The sinking half of a spring module; it carries specimen, cup and force sensor. Five a year.

Heights from its main underside:
- Six 12 mm guide sleeves, pressed in, on a 90 mm circle from 48 degrees; the undersides of their 15.5 mm rims at 13.5. Washers of 15 mm above them rise 11.4 as it sinks.
- Spring cups, 20 mm outside, round the sleeves, tops at 4.
- Fixed stop, 20 mm across, at -22; contact after 11.4 of sinking.
- Load cell 19 x 6.5 on a 0.5 shim, 13 mm inside, from 3. Its 10 mm plug leaves downward.
- Spline nut 24 x 36 from 11.5, keyed by an M4 set screw at 297 degrees, height 40.5.
- Specimen holder, 37 mm, underside at 48; it may land only after sinking 0.12.
- Cup: 143 mm flange at 24, bore 38, four M4 on 127 mm from 45 degrees.
- 1,000 N down, 300 N sideways.

The bite should go straight down, so everything central is stacked in one column. The cell's shim rests on a floor at 3 mm, directly over a 20 mm boss that hangs 10.6 mm and meets the fixed stop. Under 1,000 N the shim presses with about 7 MPa, which 6061-T6 bears.

Above, a 37.96 mm boss rises to 47.88 mm. It centres the cup, holds the spline nut in a 24 mm bore with 7 mm of wall, and catches the holder after 0.12 mm. The radial M4 thread passes that wall.

The body is 122 mm across, with the top 11 mm widened to 143 mm for the cup's screws. Each sleeve is pressed into 9.5 mm of metal, between a 4 mm recess for the spring cup and a 16 mm counterbore in which the washer rises.

The blank is turned and bored, and the sleeve holes are reamed on the mill, so that they stand parallel.

The model, in OpenSCAD:

```openscad
// Upper disc.

$fn = 96;

LEAD_IN = 0.5;  // chamfer at seats, spigots and shaft ends
RUN = 0.04;  // play of running and slip fits, off the shaft
TIGHT = 0.02;  // bores that pins and sleeves are pressed into lie this far under size
SHIM_T = 0.5;  // the load cell's DIN 988 shim, before it is lapped
PLATFORM_T = 18;
Z_PLATFORM = 373;
LEAD_WAY = 12;
DISC_D = 122;
PEDESTAL_T = 13;
NECK_L = 21;
LOWER_T = 11;
LOWER_BOSS = 6;
BOSS_D = 20;
SPRING_GAP = 28;
SPRING_TRAVEL = 11.4;
SPRING_PCD = 90;
SPRING_ANGLE = 48;
UPPER_T = 24;
TABLE_D = 143;
TABLE_T = 11;
UPPER_BOSS = SPRING_GAP - LOWER_BOSS - SPRING_TRAVEL;  // the two bosses meet at 575 N and pass any more force on
SPRING_L = 36;
SPRING_CUP_D = 20;
SPRING_FLOOR = 1;
SPRING_POCKET = 5;
CUP_RECESS = SPRING_L + SPRING_FLOOR - SPRING_POCKET - SPRING_GAP;  // of each spring cup in the upper disc
GUIDE_PIN_L = 48;
GUIDE_SLEEVE_D = 12;
GUIDE_RIM_T = 1.5;
HEAD_ROOM = 16;
CUP_PCD = 127;
CELL_BOSS_D = 38;  // the upper disc's boss stands up through the cup's floor, to the specimen holder
CELL_BOSS_L = 24;
CELL_T = 6.5;
CELL_ROOM = 19.5;
CELL_GAP = 0.12;  // the cell's shim is lapped until the holder lands on the boss at 1.3 to 1.45 kN; the boss bears any more
SPLINE_L = 38;
SPLINE_NUT_D = 24;
SPLINE_NUT_L = 36;
SPLINE_SCREW_ANGLE = 297;  // the set screw in the boss, under the holder, which keys and holds the nut
SPLINE_SCREW_DROP = 7.5;
Z_PEDESTAL = Z_PLATFORM + PLATFORM_T;
Z_LOWER_DISC = Z_PEDESTAL + PEDESTAL_T + NECK_L;
Z_UPPER_DISC = Z_LOWER_DISC + LOWER_T + SPRING_GAP;
Z_CUP = Z_UPPER_DISC + UPPER_T;
Z_SPRING = Z_LOWER_DISC + LOWER_T - SPRING_POCKET;
Z_GUIDE_TOP = Z_SPRING + GUIDE_PIN_L;
GUIDE_SINK = Z_CUP - Z_GUIDE_TOP + GUIDE_RIM_T;
Z_HOLDER = Z_CUP + CELL_BOSS_L;
Z_SPLINE = Z_HOLDER - SPLINE_L;
Z_SPLINE_NUT = Z_HOLDER - LEAD_IN - SPLINE_NUT_L;
Z_CELL = Z_SPLINE - CELL_T;

eps = 0.1;  // overlap of cutters past the faces they open

C = LEAD_IN;
CELL_FLOOR = Z_CELL - SHIM_T - Z_UPPER_DISC;
SPLINE_SEAT = Z_SPLINE_NUT - Z_UPPER_DISC;
CELL_BOSS_TOP = Z_HOLDER - CELL_GAP - Z_UPPER_DISC;

// diameter, z and, where there is one, chamfer
UPPER_DISC = [
    [LEAD_WAY, -UPPER_BOSS, C], [BOSS_D, -UPPER_BOSS, C], [BOSS_D, 0],
    [DISC_D, 0, C], [DISC_D, UPPER_T - TABLE_T],
    [TABLE_D, UPPER_T - TABLE_T, C], [TABLE_D, UPPER_T, C],
    [CELL_BOSS_D - RUN, UPPER_T], [CELL_BOSS_D - RUN, CELL_BOSS_TOP, C],
    [SPLINE_NUT_D, CELL_BOSS_TOP, C], [SPLINE_NUT_D, SPLINE_SEAT],
    [CELL_ROOM, SPLINE_SEAT, C], [CELL_ROOM, CELL_FLOOR], [LEAD_WAY, CELL_FLOOR]
];

// A half section as [radius, z], with its chamfers cut.
function corners(profile) =
    let (n = len(profile), plain = [for (p = profile) [p[0] / 2, p[1]]])
    [for (k = [0 : n - 1])
        let (p = profile[k], here = plain[k],
             sides = [plain[(k + n - 1) % n], plain[(k + 1) % n]])
        each (len(p) > 2
            ? [for (q = sides) here + (q - here) / norm(q - here) * p[2]]
            : [here])];

module circle_of(diameter, count, start = 0) {
    for (k = [0 : count - 1])
        rotate([0, 0, start + 360 * k / count])
            translate([diameter / 2, 0, 0])
                children();
}

module spring_spot() {
    // guide sleeve
    translate([0, 0, -eps])
        cylinder(d = GUIDE_SLEEVE_D - TIGHT, h = UPPER_T + 2 * eps);
    translate([0, 0, UPPER_T - GUIDE_SINK])
        cylinder(d = HEAD_ROOM, h = GUIDE_SINK + eps);
    // spring cup
    translate([0, 0, -eps])
        cylinder(r = SPRING_CUP_D / 2 + 0.25, h = CUP_RECESS + eps);
}

difference() {
    rotate_extrude($fn = 192)
        polygon(corners(UPPER_DISC));

    circle_of(SPRING_PCD, 6, SPRING_ANGLE)
        spring_spot();

    // cup screws
    circle_of(CUP_PCD, 4, 45)
        translate([0, 0, UPPER_T - TABLE_T - eps])
            cylinder(d = 4, h = TABLE_T + 2 * eps);  // M4

    // spline screw
    rotate([0, 0, SPLINE_SCREW_ANGLE])
        translate([0, 0, Z_HOLDER - SPLINE_SCREW_DROP - Z_UPPER_DISC])
            rotate([0, 90, 0])
                cylinder(d = 4, h = CELL_BOSS_D / 2 + eps);  // M4
}
```
